- End wall of a lift platform 1,200 mm wide, under its 6 mm top plate. A deck moves sideways above it.
- Measured from the plate's underside and the middle of the width:
  - two M10 bolts that keep the deck from lifting off: 17 mm down, 456 mm each way
  - a clamping screw that presses on the outside with 1.5 kN: 17 mm down, anywhere within 50 mm of the middle
  - two switches inside, each on two M4 screws: 34 mm down, at 260 and 280 mm each way
  - two M6 screws for a hanging safety bar: 72 mm down, 200 mm each way
- The bar's top hangs 88 mm down, just inside the wall, and must stay covered.
- 24 a year.

Most of what this wall carries is screwed to it, and the inside is hard to reach once the platform is on. It is therefore thick enough to tap: S235, 8 mm, which gives the M10 bolts about five threads. A thin nut behind can lock each bolt.

The wall is 1,200 mm long, so it closes the full width. It is 95 mm deep and overlaps the safety bar by 7 mm.

The blank is laser-cut and all holes are drilled, because a drilled hole taps cleanly. Two are M10, four M4, and two are 6.6 mm clearance holes for the bar's screws. The middle has no hole, so the clamping screw finds a flat face wherever the deck stands. It presses only 17 mm below the top plate, where the weld backs the wall.

The part in CadQuery (millimetres):

```python
"""Platform end.
x runs along the wall from its middle, y up from the middle of its height, 47.5 below the top plate's underside, and z inward from its outer face."""

import cadquery as cq

RAIL_TOP = 22  # this and the heights below are those of the whole lift; only their differences shape the wall
CHASSIS_Z = RAIL_TOP + 240
TABLE_W = 1200
PLATFORM_Z, PLATFORM_T, BAR_H, BAR_T = CHASSIS_Z + 236, 6, 95, 8
CEILING_Z = PLATFORM_Z - PLATFORM_T
BAR_Z = CEILING_Z - BAR_H / 2
GUIDE_X = 456
GUIDE_Z = PLATFORM_Z - 23
GUIDE_D = 10
HANGER_X, HANGER_Z = 200, PLATFORM_Z - 78
SWITCH_X = 270
SWITCH_Z = PLATFORM_Z - 62
SWITCH_PITCH = 20
SWITCH_SCREW = 22
SIDES = (1, -1)
GUIDE_HOLES = [(s * GUIDE_X, GUIDE_Z - BAR_Z) for s in SIDES]
SWITCH_HOLES = [(s * SWITCH_X + k * SWITCH_PITCH / 2, SWITCH_Z + SWITCH_SCREW - BAR_Z) for s in SIDES for k in SIDES]

result = (
    cq.Workplane("XY")
    .box(TABLE_W, BAR_H, BAR_T, centered=(True, True, False))
    .faces(">Z")
    .workplane(origin=(0, 0, BAR_T))
    .pushPoints(GUIDE_HOLES)
    .hole(GUIDE_D)  # M10
    .pushPoints(SWITCH_HOLES)
    .hole(4)  # M4
    .pushPoints([(s * HANGER_X, HANGER_Z - BAR_Z) for s in SIDES])
    .hole(6.6)
)
```
